This piece joins a robot's elbow to its wrist; we need 1,000 a year. Measure from the elbow axis: X along the forearm, Y left, Z up.

At the rear, an 80 mm roll reducer has its output face at X 66.5, with twelve M3 on a 74 mm circle. The elbow ends at X 61. Wiring enters through the reducer's centre. The forearm also seats the reducer's 37 × 7 mm input bearing, which ends at X 72.5, and the cable sleeve's bush, 22 mm across, from X 74.5.

The wrist axis is at X 250. The wrist is 60 mm wide, its nose 65 mm long, and it swings ±135°. On the left it runs in a 37 × 4 mm bearing from Y 32. On the right, a separate end piece starts at X 210. Its two tongues, 59 mm across, reach back to X 176 and are held by six M3 at X 182, 192.5 and 203, Z ±25, Y -40.

Two 40 mm square motors bear at Y -28.5 (X 111.7, Z -18.2) and Y 28.5 (X 154.4, Z -8.4), with their belts outside. Each hangs on a plate with two M3: the first at X 84.7 and 138.7, Z -30.2, the second at X 142.4, Z 18.6 and -35.4. Roll torque peaks at 21 N m, and the elbow's drive bends the forearm with up to 44 N m.

On top, a panel for the tool's air and signal lines faces the wrist. Its foot is at X 96, Z 38, it leans back 11° and two M3 hold it. A cable bracket takes two M4 at X 126 and 136, Y -8, Z 32. Covers lie on both flanks at Y ±44, with six M3 in the forearm's left and three in its right.

Two motors, two belts and the wiring must go in from the sides, so the forearm is a box with open flanks, closed later by covers. It is sand cast in A356 round one core, milled from three sides, drilled in a jig and painted.

The casting is 88 mm wide and 92 mm high, without the raised step on its top, and has top and bottom walls of about 4 mm. The two motors are staggered along X, which leaves 2.7 mm between their bodies. Each bears on cast lugs that are faced to its level.

At the front, the gap for the wrist has its faces at Y ±31, 1 mm clear each side. It flares above and below, where the nose swings back. A lug at its root, 12 mm wide and 28 mm high, stops the nose just past its range. Beyond X 210 only the left cheek is cast, so the wrist can enter from the right.

In roll, the rear screws carry 21 / 0.037 / 12 = 47 N each. Bending loads them more: it pulls the outermost with up to 4 × 44 / (12 × 0.074) = 198 N. Both are small beside a tightened M3's preload of over 2 kN.

The model, in build123d:

```python
"""Forearm. J4 is its roll, J5 the wrist's swing and J6 the turn of the tool flange."""

import math
from collections import defaultdict, namedtuple
from build123d import *

J2_AT = (100, 320)
UPPER_ARM = 250
FOREARM = 250
J3_AT, J5_AT = (0, UPPER_ARM), (FOREARM, 0)
FRONT = (1, 0, 0)
BACK = (-1, 0, 0)
LEFT = (0, 1, 0)
RIGHT = (0, -1, 0)
UP = (0, 0, 1)
DRAFT = 1.2
LEAD_IN = 0.5
PITCH = {3: 0.5, 4: 0.7, 5: 0.8, 6: 1, 8: 1.25, 10: 1.5}
TAP_DRILL = {3: 2.5, 4: 3.3, 5: 4.2, 6: 5, 8: 6.8, 10: 8.5}
DRILL_POINT = 0.3  # of the diameter
BEARINGS = {"6807": (35, 47, 7), "6805": (25, 37, 7), "6810": (50, 65, 7), "6706": (30, 37, 4), "686": (6, 13, 5), "MR126": (6, 12, 4), "695": (5, 13, 4)}
SEAT_PLAY = 0.01
Hat = namedtuple("Hat", "size od length rim pcd m ring ring_pcd pilot bore bearing web flange dowel pulley_at hub_at end floor")
HAT17 = Hat(17, 80, 32.5, 19, 74, 3, 60, 54, 46, 19, "6805", 5, 3, 12, 13, 20.5, 24.5, 7.5)
RIM_SCREWS = 12
INNER_SEAT = 6
COLLAR_ROOM = 2
SLEEVE_GAP = 0.5
BUSH_WALL = 2
BUSH_GRIP = 3
BARB_ROOM = 3
J4_FACE = 34
Key = namedtuple("Key", "size length depth")
KEY5 = Key(5, 16, 3)
KEY3 = Key(3, 10, 1.8)
Motor = namedtuple("Motor", "name square corner body brake encoder pilot pilot_h pcd m shaft shaft_l key")
M400 = Motor("400 W", 60, 10, 62, 24, 18, 50, 3, 70, 5, 14, 23, KEY5)
M150 = Motor("150 W", 40, 8, 70, 20, 16, 30, 2, 46, 4, 8, 18, KEY3)
M50B = Motor("50 W braked", 40, 8, 42, 16, 16, 30, 2, 46, 4, 8, 18, None)
M50 = Motor("50 W", 40, 8, 42, 0, 16, 30, 2, 46, 4, 8, 18, None)
Stage = namedtuple("Stage", "motor plate belt_at width small large teeth")
STAGES = {1: Stage(M400, 6, 16.5, 9, 40, 64, 110), 2: Stage(M400, 4, 16.5, 9, 40, 64, 127), 3: Stage(M150, 2, 12, 6, 32, 44, 145),
          4: Stage(M50, 4, 14, 6, 34, 44, 71), 5: Stage(M50B, 2, 13.3, 6, 20, 20, 113), 6: Stage(M50, 2, 13.3, 6, 20, 20, 84)}
MOTOR_ANGLE = {1: 168, 2: 220, 3: 269.5, 4: 270, 5: 187.5, 6: 185}  # from the joint's axis
BELT_PITCH = 3
EARS = {2: [(-37.5, 0), (0, 37.5), (37.5, 0)], 3: [(-27.5, 0), (0, 27.5), (27.5, 0)], 5: [(-27, -12), (27, -12)], 6: [(-12, -27), (-12, 27)]}
WRIST_MOTOR_Y, LUG_STOCK = 28.5, 1.5
J6_WINDOW, J6_WINDOW_R, J6_WINDOW_Y = 44, 5, 22  # cored clear of the motor's flange and plate over their whole travel
FORE_REAR, FORE_HALF, FORE_H, FORE_GAP, FORE_ROOM_END, FORE_FLOOR, SEAM_X = 64, 44, 46, 31, 177, 39, 210
NOSE_LOBES = [(165, -26, 20), (238, -181.2, -150), (*J5_AT, 31), (238, 181.2, -150), (165, 26, 20)]
FORE_GAP_ROWS = [(0, 31, 182, 10), (12, 31.3, 181.6, 10), (22, 31.6, 180.8, 10.5), (31, 32, 178, 14), (38, 32.5, 172, 21), (43, 33, 164.5, 27), (48, 33.6, 154, 32)]  # z, half width, root, radius
FORE_SCREWS, NOSE_SCREWS, FORE_REAR_SCREW = [(173.5, 40.5), (173.5, -40.5)], [(277, 0), (237.5, 27), (237.5, -27)], (69.5, 0)
FORE_THREAD_X, FORE_THREAD_Y = 169, 39
STEP_AT, STEP_TILT, STEP_TOP, STEP_HALF, RAMP_HALF = (96, 0, 38), 11, 60.5, 41.5, 37.5
LEDGE_Z, REAR_CHAMFER = 38.5, 1.5  # the corners are rebated along the covers' edges
KEEL_HALF, KEEL_FLARE, KEEL_WALL = 34.5, 3, 3.5  # wide enough for the J5 motor's screws
USER_SCREWS = [(-9, 18.8), (9, 18.8)]
TONGUE_Y = 40
TONGUE_IN = 19
TONGUE_OUT = 29.5
TONGUE_X = 176
TONGUE_SCREWS = [(x, z) for x in (182, 192.5, 203) for z in (-25, 25)]
BELT_WAY = 23
BELT_FLOOR = 37.3
J5_STOP_X, J5_STOP_W, J5_STOP_H = 192, 12, 28
PIVOT_BEARING_Y = 32
FORE_TIE_Y = -8
FORE_TIE_SCREWS = [(126, 32), (136, 32)]


def polar(r, angle, at=(0, 0)):
    return at[0] + r * math.cos(math.radians(angle)), at[1] + r * math.sin(math.radians(angle))


def bolt_circle(d, count, at=(0, 0), start=None):
    start = 180 / count if start is None else start
    return [polar(d / 2, start + 360 * k / count, at) for k in range(count)]


def corners(length, width, at=(0, 0)):
    return [(at[0] + i * length / 2, at[1] + j * width / 2) for i, j in ((-1, -1), (1, -1), (1, 1), (-1, 1))]


def both_sides(half):
    """A section from its half at positive u."""
    return half + [(-u, v) for u, v in reversed(half) if u]


def at_x(x, points):
    return [(x, y, z) for y, z in points]


def at_y(y, points):
    return [(x, y, z) for x, z in points]


def on_plane(plane, points, height=0):
    return [tuple(plane.from_local_coords((u, v, height))) for u, v in points]


def upward(face):
    return face if face.normal_at().Z > 0 else -face


def lobed(lobes, inset=0):
    """The outline that runs round the lobes, counter-clockwise, on their common tangents."""
    lobes = [(x, y, r - inset) for x, y, r in lobes]
    normals = [math.degrees(math.atan2(b[1] - a[1], b[0] - a[0]) - math.acos((a[2] - b[2]) / math.dist(a[:2], b[:2])))
               for a, b in zip(lobes, lobes[1:] + lobes[:1])]
    edges = []
    for k, (x, y, r) in enumerate(lobes):
        start, end, following = normals[k - 1], normals[k], lobes[(k + 1) % len(lobes)]
        turn = (end - start) % 360 if r > 0 else -((start - end) % 360)
        edges.append(Edge.make_three_point_arc(*(polar(r, a, (x, y)) for a in (start, start + turn / 2, end))))
        edges.append(Edge.make_line(polar(r, end, (x, y)), polar(following[2], end, following)))
    return upward(Face(Wire(edges)))


def polygon(points, radius=0, inset=0):
    area = sum(a[0] * b[1] - a[1] * b[0] for a, b in zip(points, points[1:] + points[:1]))
    points = [Vector(*p) for p in (points if area > 0 else points[::-1])]
    inward = [Vector(UP).cross(b - a).normalized() for a, b in zip(points, points[1:] + points[:1])]
    with BuildSketch() as sketch:
        Polygon(*[p + (inward[k - 1] + inward[k]) * inset / (1 + inward[k - 1].dot(inward[k])) for k, p in enumerate(points)], align=None)
    face = upward(sketch.face())
    return upward(face.fillet_2d(radius, face.vertices())) if radius else face


def oblong(u0, u1, v0, v1, radius=0):
    return polygon([(u0, v0), (u1, v0), (u1, v1), (u0, v1)], radius)


def disc(d, at=(0, 0)):
    return Face(Wire.make_circle(d / 2, Plane(origin=(*at, 0))))


def slot(a, b, width):
    return lobed([(*a, width / 2), (*b, width / 2)])


def centre_distance(stage):
    """Between the pulleys, from the belt's pitch length."""
    free = (stage.teeth - (stage.small + stage.large) / 2) * BELT_PITCH
    step = (stage.large - stage.small) * BELT_PITCH / math.pi
    return (free + math.sqrt(free ** 2 - 2 * step ** 2)) / 4


def motor_at(joint):
    return polar(centre_distance(STAGES[joint]), MOTOR_ANGLE[joint], {2: J2_AT, 3: J3_AT, 5: J5_AT, 6: J5_AT}.get(joint, (0, 0)))


def ears_at(joint):
    u, v = motor_at(joint)
    return [(u + du, v + dv) for du, dv in EARS[joint]]


SKETCH_PLANES = {"x": (Plane.YZ, 1), "y": (Plane.XZ, -1), "z": (Plane.XY, 1)}
CUT, KEEP = Mode.SUBTRACT, Mode.INTERSECT


def placed(face, axis, level):
    plane, sense = SKETCH_PLANES[axis]
    return face.moved(plane.offset(sense * level).location)


def pad(face, axis, start, end, mode=Mode.ADD):
    """Extrudes a sketch along an axis, from one level to another."""
    way = Vector({"x": FRONT, "y": LEFT, "z": UP}[axis]) * math.copysign(1, end - start)
    extrude(placed(face, axis, start), abs(end - start), dir=way, mode=mode)


def drafted(face, axis, start, ends, taper=DRAFT, mode=Mode.ADD):
    """Extrudes a sketch with draft, from one level to each of the ends."""
    plane, sense = SKETCH_PLANES[axis]
    halves = []
    for end in ends:
        half = Solid.extrude_taper(face, (0, 0, abs(end - start)), taper)
        half = half & Solid.make_box(2000, 2000, abs(end - start), Plane(origin=(-1000, -1000, 0)))
        halves.append((half if sense * (end - start) > 0 else half.mirror(Plane.XY)).moved(plane.offset(sense * start).location))
    add(halves[0].fuse(*halves[1:]) if halves[1:] else halves[0], mode=mode)


def creases(part, keep=lambda middle: True, least=8):
    """The edges at which two faces meet at an angle."""
    sides = defaultdict(list)
    for face in part.faces():
        for edge in face.edges():
            sides[edge].append(face)
    return [edge for edge, faces in sides.items() if len(faces) == 2 and keep(edge @ 0.5)
            and faces[0].normal_at(edge @ 0.5).get_angle(faces[1].normal_at(edge @ 0.5)) > least]


Holes = namedtuple("Holes", "name kind d depth way points above", defaults=(0,))


def drilled_depth(holes):
    return holes.depth + {"tap": 1.6 * PITCH.get(holes.d, 0), "ream": 0.7}.get(holes.kind, 0)


def drill_size(holes):
    return TAP_DRILL[holes.d] if holes.kind == "tap" else round(holes.d - 0.1, 1) if holes.kind == "ream" else holes.d


def hole_profile(holes):
    d, depth, core, deep = holes.d, holes.depth, drill_size(holes), drilled_depth(holes)
    if holes.kind == "seat":
        return [(0, 0), (d + 2 * LEAD_IN, 0), (d, -LEAD_IN), (d, -depth), (0, -depth)]
    wall = [(0, holes.above), (d, holes.above), (d, -(depth if holes.kind == "tap" else deep))]
    if holes.kind == "sink":
        return wall + [(0, -depth)]
    return wall + [(core, -depth), (core, -deep)] * (holes.kind == "tap") + [(0, -deep - DRILL_POINT * core)]


def bore(table):
    tools = []
    for holes in table:
        tool = Solid.revolve(Face(Wire.make_polygon([(d / 2, 0, z) for d, z in hole_profile(holes)])), 360, Axis.Z)
        tools += [tool.moved(Plane(point, z_dir=holes.way).location) for point in holes.points]
    if tools:
        add(tools, mode=CUT)


def bearing_seat(size):
    return BEARINGS[size][1] + SEAT_PLAY


def sleeve_d(hat):
    return hat.bore - 2 * SLEEVE_GAP


def bush_seat(hat):
    return sleeve_d(hat) + 2 * BUSH_WALL


def driven_holes(hat, at, face, way, mouth):
    """Where a hollow reducer's outer ring and inner bearing sit in the link that it drives."""
    sense, outside = sum(way), bearing_seat(hat.bearing)
    floor = face - sense * hat.length
    return [Holes("reducer seat", "seat", hat.od, abs(mouth - floor), way, at(mouth, [(0, 0)])),
            Holes("input bearing seat", "seat", outside, INNER_SEAT, way, at(floor, [(0, 0)])),
            Holes("reducer threads", "tap", hat.m, 2.5 * hat.m + 1, way, at(floor, bolt_circle(hat.pcd, RIM_SCREWS)))]


def relief_holes(hat, at, face, way, sleeve):
    """The room behind the inner bearing, and the seat of the cable sleeve's bush."""
    sense = sum(way)
    level = face - sense * (hat.length + INNER_SEAT)
    table = [Holes("bearing relief", "sink", BEARINGS[hat.bearing][1] - 5, COLLAR_ROOM if sleeve else 3, way, at(level, [(0, 0)]))]
    mouth, behind = level - sense * COLLAR_ROOM, BUSH_GRIP + BARB_ROOM
    return table + [Holes("sleeve seat", "seat", bush_seat(hat), BUSH_GRIP + 2, way, at(mouth, [(0, 0)])),
                    Holes("room of the barb", "sink", bush_seat(hat) + 3, BARB_ROOM, tuple(-v for v in way), at(mouth - sense * behind, [(0, 0)]))] * sleeve


STEP = Plane(origin=STEP_AT, x_dir=LEFT, z_dir=(math.cos(math.radians(STEP_TILT)), 0, math.sin(math.radians(STEP_TILT))))
FOREARM_HOLES = [
    *driven_holes(HAT17, at_x, J4_FACE, BACK, FORE_REAR), *relief_holes(HAT17, at_x, J4_FACE, BACK, True),
    Holes("zero notch", "sink", 3, 4, BACK, [(FORE_REAR, 0, FORE_H + 1)]),
    Holes("wrist bearing face", "sink", BEARINGS["6706"][1] + 3, 2, RIGHT, at_y(PIVOT_BEARING_Y - 2, [J5_AT])),
    Holes("wrist bearing seat", "seat", bearing_seat("6706"), BEARINGS["6706"][2], RIGHT, at_y(PIVOT_BEARING_Y, [J5_AT])),
    Holes("lip behind the wrist bearing", "sink", BEARINGS["6706"][1] - 2.5, 3, RIGHT, at_y(PIVOT_BEARING_Y + BEARINGS["6706"][2], [J5_AT])),
    Holes("J5 zero notch", "sink", 3, 3.5, RIGHT, [(FOREARM, FORE_GAP, NOSE_LOBES[2][2] + 0.5)]),
    Holes("bracket threads", "tap", 4, 8, RIGHT, at_y(FORE_TIE_Y, FORE_TIE_SCREWS)),
    Holes("cover threads", "tap", 3, 5.5, LEFT, at_y(FORE_HALF, [FORE_REAR_SCREW] + FORE_SCREWS + NOSE_SCREWS)),
    *[Holes("motor plate faces", "sink", 12, FORE_HALF - WRIST_MOTOR_Y, side, at_y(side[1] * FORE_HALF, ears_at(joint))) for joint, side in ((5, RIGHT), (6, LEFT))],
    Holes("motor plate threads", "tap", 3, 8, LEFT, at_y(WRIST_MOTOR_Y, ears_at(6))),
    Holes("cover threads", "tap", 3, 5.5, RIGHT, at_y(-FORE_HALF, [FORE_REAR_SCREW] + FORE_SCREWS)),
    Holes("motor plate threads", "tap", 3, 8, RIGHT, at_y(-WRIST_MOTOR_Y, ears_at(5))),
    Holes("cheek threads", "tap", 3, 5.5, RIGHT, at_y(-TONGUE_Y, TONGUE_SCREWS)),
    Holes("accessory threads", "tap", 4, 5, UP, [(FORE_THREAD_X, side * FORE_THREAD_Y, FORE_H - 0.4) for side in (1, -1)], 1),
    Holes("user plate threads", "tap", 3, 5.5, tuple(STEP.z_dir), on_plane(STEP, USER_SCREWS))]


def wrist_gap():
    """The room between the forearm's cheeks, which flares into a scoop above and below."""
    upper = Solid.make_loft([placed(oblong(root, 340, -half, half, r), "z", z).outer_wire() for z, half, root, r in FORE_GAP_ROWS])
    return upper + upper.mirror(Plane.XY)


def rebate(sense, half, flare, inset=0):
    """The two corners above (sense 1) or below the covers, which run out toward the wrist."""
    knee = (STEP_AT[0], LEDGE_Z)
    side = [(30, LEDGE_Z), knee, polar(70, STEP_TILT, knee), (165, 70), (30, 70)]
    flank = [(half + 2 * flare, 2 * LEDGE_Z - FORE_H), (half - flare, 2 * FORE_H - LEDGE_Z), (half - flare, 80)]
    with BuildPart() as cut:
        pad(polygon([(x, sense * z) for x, z in side], 8, -inset), "y", -60, 60)
        pad(polygon(both_sides([(y, sense * z) for y, z in flank]), inset=inset), "x", 10, 200, CUT)
    return cut.part


def forearm_skin(stock=0):
    rear, half = FORE_REAR - stock, FORE_HALF + stock
    foot = (STEP_AT[0], STEP_AT[2])
    with BuildPart() as skin:
        pad(lobed([(40, -FORE_H + 5, 5), *NOSE_LOBES, (40, FORE_H - 5, 5)]), "y", -half, half)
        pad(oblong(20, rear, -60, 60), "y", -50, 50, CUT)
        add([rebate(-1, KEEL_HALF, KEEL_FLARE), rebate(1, STEP_HALF, 1)], mode=CUT)
        fillet(creases(skin.part, lambda p: p.Z < 0 and abs(abs(p.Y) - KEEL_HALF) < 0.1), 2)
        with BuildPart() as step:  # houses the user's air and signal lines
            pad(polygon(both_sides([(STEP_HALF, 40), (STEP_HALF, FORE_H), (38, 51), (24, STEP_TOP)])), "x", FORE_REAR, 100)
            fillet(creases(step.part, lambda p: p.Z > FORE_H + 4 and FORE_REAR + 1 < p.X < 99), 4)
            pad(polygon([(FORE_REAR, 40), (100, 40), (100, STEP_TOP + 13), (96, STEP_TOP + 13), (FORE_REAR, FORE_H)]), "y", -50, 50, KEEP)
            fillet(creases(step.part, lambda p: p.Z > FORE_H + 1 and p.X < 99), 3)
        with BuildPart(mode=CUT):  # ramp ahead of the step, between two ribs
            pad(polygon([foot, polar(60, STEP_TILT, foot), polar(40, 90 + STEP_TILT, foot)]), "y", -50, 50)
            pad(polygon(both_sides([(RAMP_HALF - 0.2, 30), (RAMP_HALF + 0.2, FORE_H - 1), (RAMP_HALF + 1.2, FORE_H), (60, FORE_H), (60, 90)])), "x", 70, 170, KEEP)
        edge = (FORE_REAR + REAR_CHAMFER, -FORE_H)
        pad(polygon([polar(10, 135, edge), polar(-3, 135, edge), polar(10, 225, edge)]), "y", -50, 50, CUT)
        add(gap := wrist_gap(), mode=CUT)
        fillet(creases(skin.part, lambda p: gap.shell().distance_to(p) < 0.01, 20), 2)
        with BuildPart() as lug:  # the J5 stop, which the wrist's nose meets about 2.5 degrees past each end of its range
            drafted(oblong(FORE_ROOM_END, J5_STOP_X, -J5_STOP_W / 2, J5_STOP_W / 2), "z", 0, (-J5_STOP_H / 2, J5_STOP_H / 2))
            fillet(creases(lug.part, lambda p: p.X > J5_STOP_X - 1 and abs(p.Y) < 1), 2.5)
        pad(oblong(SEAM_X + stock, 300, -50, 50), "y", -50, 0, CUT)  # the right cheek's end is a piece of its own
    return skin.part


def forearm_room():
    wall, inside = J4_FACE + HAT17.length + HAT17.floor, FORE_HALF - 6
    side = [(wall, -42), (155, -42), (170, -33), (FORE_ROOM_END, -21), (FORE_ROOM_END, 21), (170, 33), (155, 42), (138, 42), (97, 34), (wall, 34)]
    mouth = [(wall + 1, -35), (97, -35), (135, -41.5), (162, -41.5), (164, -34), (FORE_ROOM_END, -34),
             (FORE_ROOM_END, 34), (164, 34), (162, 41.5), (139, 41.5), (98, 33.5), (wall + 1, 33.5)]
    with BuildPart() as room:
        pad(polygon(side, 3), "y", -inside, inside)
        add(rebate(-1, KEEL_HALF, KEEL_FLARE, KEEL_WALL), mode=CUT)
        for sense in (1, -1):
            pad(polygon(mouth, 2), "y", sense * 34, sense * (FORE_HALF + 5))
        pad(polygon(corners(J6_WINDOW, J6_WINDOW, motor_at(6)), J6_WINDOW_R), "y", J6_WINDOW_Y, 35)
        pad(lobed([(*J5_AT, 21), (175, 20, 10), (175, -20, 10)]), "y", FORE_FLOOR, FORE_HALF + 5)  # J6 belt way
        pad(oblong(170, SEAM_X + 5, -TONGUE_IN + 0.3, TONGUE_IN - 0.3), "y", -FORE_FLOOR, -FORE_HALF - 5)  # J5 belt way
        window = polygon(both_sides([(35.5, 0.5), (35.5, 8.5), (24, 15.7), (17.5, 15.7), (14, 15)]), 1)
        extrude(window.moved(STEP.offset(3).location), -20)
        extrude(oblong(-35.5, 35.5, -8, 2).moved(STEP.location), -17)
        pad(disc(44), "x", wall - 1, J4_FACE + HAT17.length + INNER_SEAT + COLLAR_ROOM + BUSH_GRIP, CUT)  # hub of bearing and sleeve
        (x0, z), (x1, _) = FORE_TIE_SCREWS
        pad(oblong(x0 - 4.5, x1 + 4.5, z - 4.5, 50, 4), "y", FORE_TIE_Y - LUG_STOCK, FORE_TIE_Y + 6, CUT)  # lug of the cable bracket
        for joint, sense in ((5, -1), (6, 1)):  # lugs of the motor plates
            for x, z in ears_at(joint):
                pad(slot((x, z), (x, math.copysign(50, z)), 9), "y", sense * (WRIST_MOTOR_Y - 7), sense * (WRIST_MOTOR_Y + LUG_STOCK), CUT)
    return room.part


def tongue_bed():
    return oblong(TONGUE_X - 8, SEAM_X + 12, -TONGUE_OUT, TONGUE_OUT, 5.5)


def belt_way(joint):
    return slot(J5_AT, polar(FOREARM - FORE_ROOM_END + 4, MOTOR_ANGLE[joint], J5_AT), BELT_WAY)


FOREARM_HOLES.append(Holes("accessory thread", "tap", 4, 5, UP, [(FOREARM, FORE_THREAD_Y, NOSE_LOBES[2][2])], 1))

with BuildPart() as forearm:
    add(forearm_skin())
    add(forearm_room(), mode=CUT)
    pad(tongue_bed(), "y", -TONGUE_Y, -FORE_HALF, CUT)
    for joint, sense in ((5, -1), (6, 1)):
        pad(belt_way(joint), "y", sense * BELT_FLOOR, sense * FORE_HALF, CUT)
    pad(slot(*FORE_TIE_SCREWS, 11), "y", FORE_TIE_Y, FORE_TIE_Y - 2, CUT)
    bore(FOREARM_HOLES)

result = forearm.part
```
